A carton gripper has a vacuum chamber milled into its cup plate, 160 x 272 mm and open on top. Cover it, and carry the air parts on the cover.

Positions in mm from the chamber's centre, x across and y along. A gasket lies under the lid. The cup plate has M5 threads at x ±92, y ±50 and ±148, and at (0, ±148). Posts, 20 mm square, stand at (±126, ±170).

Three fittings open into the chamber, each with a G1/4 thread 9 mm long: ejector (48, 0), blow-off (-24, 0) and vacuum switch (-56, -24). Two valves stand outside it on M4 screws that reach 6 mm in, at x 37, 59, -35 and -13, all at y 91. A circuit board needs four M3 at x -63 and 23, y -117 and -83.

Vacuum reaches 0.8 bar. The gripper's weight comes off the robot's payload. 1,500 a year.

Leaks decide this part. The valves and the board sit over the vacuum, so their threads must be blind. An M4 thread 8 mm deep, with 2 mm more for the drill, needs 10 mm. A 10 mm plate would be pierced, so I take 12 mm, which also holds the full 9 mm of the three G1/4 threads that do go through.

The plate is 6061-T6, laser cut, then drilled and tapped. It weighs about 2.1 kg.

Vacuum presses on it with 0.08 x 160 x 272 = 3.5 kN. Over the 160 mm span that bends a 12 mm plate by about 0.04 mm, at under 10 MPa, so the gasket stays evenly pressed.

At 204 x 316 mm the lid overlaps the chamber by 22 mm all round, enough for the gasket and the ten 5.5 mm screw holes. It also passes between the posts.

CAD program (CadQuery, mm):

```python
"""Plenum lid.

x and y count from the chamber's centre. z counts from the gripper's upper face down toward the chamber,
so the lid's outer face, which lies on top in use, is at its low z, and the gasket lies at the lid's high z.
"""

import math
import cadquery as cq

G14 = 13.16  # major diameter of G1/4
PITCH = {3: 0.5, 4: 0.7}
TAP_DRILL = {3: 2.5, 4: 3.3}
CLEARANCE = {5: 5.5}


def grid(first, second):
    return [(a, b) for a in first for b in second]


def tapped(body, spots, m, depth):
    """Blind threads from the lid's outer face, with the tap drill running on below them."""
    drill_depth = depth + math.ceil(2.5 * PITCH[m])
    return (
        body.pushPoints(spots).circle(TAP_DRILL[m] / 2).cutBlind(drill_depth)
        .pushPoints(spots).circle(m / 2).cutBlind(depth)
    )


GASKET_FITTED = 0.8
GRIPPER_H = 279
LID_T = 12
EJECTOR_AT, BLOW_OFF_AT, SWITCH_AT, BOARD_AT = (48, 0), (-24, 0), (-56, -24), (-20, -100)
VALVE_AT, BLOW_VALVE_AT = ((x, y + 100) for x, y in (EJECTOR_AT, BLOW_OFF_AT))  # each stands in line with what it feeds
LID_Z = GRIPPER_H - GASKET_FITTED - LID_T
LID_SCREWS = grid((-92, 92), (-148, -50, 50, 148)) + grid([0], (-148, 148))
VALVE_H = 24
VALVE_SCREWS = [(x + a, y - 9) for x, y in (VALVE_AT, BLOW_VALVE_AT) for a in (-11, 11)]
VALVE_THREAD = 30 - VALVE_H + math.ceil(1.5 * PITCH[4])  # for M4 x 30 screws
BOARD_HOLES = grid((-43, 43), (-17, 17))
BOARD_SCREWS = [(a + BOARD_AT[0], b + BOARD_AT[1]) for a, b in BOARD_HOLES]

lid = (
    cq.Workplane("XY", origin=(0, 0, LID_Z))
    .box(204, 316, LID_T, centered=(True, True, False))
    .edges("|Z").fillet(8)
    .pushPoints(LID_SCREWS).circle(CLEARANCE[5] / 2).cutBlind(LID_T)
    .pushPoints([EJECTOR_AT, BLOW_OFF_AT, SWITCH_AT]).circle(G14 / 2).cutBlind(LID_T)
)
lid = tapped(lid, VALVE_SCREWS, 4, VALVE_THREAD)
lid = tapped(lid, BOARD_SCREWS, 3, 7)

result = lid
```
